The lower leg of a six-limbed laboratory robot, which is also its forearm. It should be light, because its weight hangs at the end of the limb.

Distances along the leg from the knee axis:
- Upper end: an aluminium cup, 28 mm in diameter, from 19 to 34 mm. The leg must slide over it and stay on for good. A bracket lies against the cup at 19 mm.
- Lower end: the sole is at 152 mm. The foot is a rubber cap 9 mm long and 8.5 mm in diameter, with a 5 mm bore 6 mm deep. It must hold by its own stretch.
- Load at the sole: 24 N in any direction, when the knee servo stalls.
- No wires run down the leg.
- Twelve a year, dry indoor use.

For light weight the leg is a hollow cone. Printed in PA12 powder it needs no mould, and it lies down in the machine so that the layers run along it. The powder runs out at the cup's seat.

Sixteen facets taper from 41 mm across near the knee to under 9 mm at the tip. The wall is about 2 mm between 60 and 99 mm and thicker toward the cup. The last part, from 108 mm, is solid.

The seat is 28.4 mm in bore and 15 mm deep, which leaves 0.2 mm all round for glue. A shoulder at 34 mm stops the cup.

At 143 mm a spigot of 5.4 mm stretches the cap's 5 mm bore. It is the weakest section: 24 N × 9 mm on 15.5 mm³ gives 14 MPa, about a third of what printed PA12 bears. A fine groove runs round the tip at 120 mm.

The model, in CadQuery:

```python
"""Shank."""

import cadquery as cq

SHANK_L = 152  # knee axis to sole
LEAD_IN = 0.3
FORK_T = 2
FORK_IN = 17  # knee axis to the near face of the bracket, which is FORK_T thick there
FORK_OUT = FORK_IN + FORK_T
SHANK_FACETS = 16
SHANK_TOP_R = 16.3
SHANK_ROWS = [(21, 20.6), (34, 18.9), (47, 16.2), (60, 13.6), (73, 11), (86, 8.4), (99, 6.3), (112, 5.5), (125, 4.9), (138, 4.5), (143, 4.3)]
SHANK_ROOM = [(34, 13), (47, 13), (60, 11.4), (86, 6.2), (99, 4.1), (108, 2)]
SHANK_SEAM_X, SHANK_SEAM_R, SHANK_SEAM_W = 120, 4.8, 0.5  # a fine groove round the tip
CUP_D = 28
CUP_L = 15
CUP_GLUE = 0.2
FOOT_SOLE = 3
FOOT_SPIGOT_D = 5.4
FOOT_L = SHANK_L - SHANK_ROWS[-1][0]

tip = SHANK_ROWS[-1][0]
facet_plane = cq.Plane.named("YZ").rotated((0, 0, 180 / SHANK_FACETS))


def loft_rows(rows):
    sections = [cq.Workplane(facet_plane).workplane(offset=x).polygon(SHANK_FACETS, 2 * r).val() for x, r in rows]
    return cq.Workplane(obj=cq.Solid.makeLoft(sections))


shank = loft_rows([(FORK_OUT, SHANK_TOP_R), SHANK_ROWS[0]]).union(loft_rows(SHANK_ROWS))

# the cup's seat and the hollow under it
seat = CUP_D / 2 + CUP_GLUE
room = (
    cq.Workplane("XY")
    .polyline([(FORK_OUT, 0), (SHANK_ROOM[-1][0], 0), *SHANK_ROOM[::-1], (FORK_OUT + CUP_L, seat), (FORK_OUT + LEAD_IN, seat), (FORK_OUT, seat + LEAD_IN)])
    .close()
    .revolve(360, (0, 0, 0), (1, 0, 0))
)
seam = (
    cq.Workplane(facet_plane)
    .workplane(offset=SHANK_SEAM_X)
    .circle(SHANK_TOP_R)
    .polygon(SHANK_FACETS, 2 * SHANK_SEAM_R)
    .extrude(SHANK_SEAM_W)
)
# the foot's spigot
spigot = cq.Workplane("YZ").workplane(offset=tip).circle(FOOT_SPIGOT_D / 2).extrude(FOOT_L - FOOT_SOLE)

result = shank.cut(room).cut(seam).union(spigot).faces(">X").edges().chamfer(2 * LEAD_IN)
```
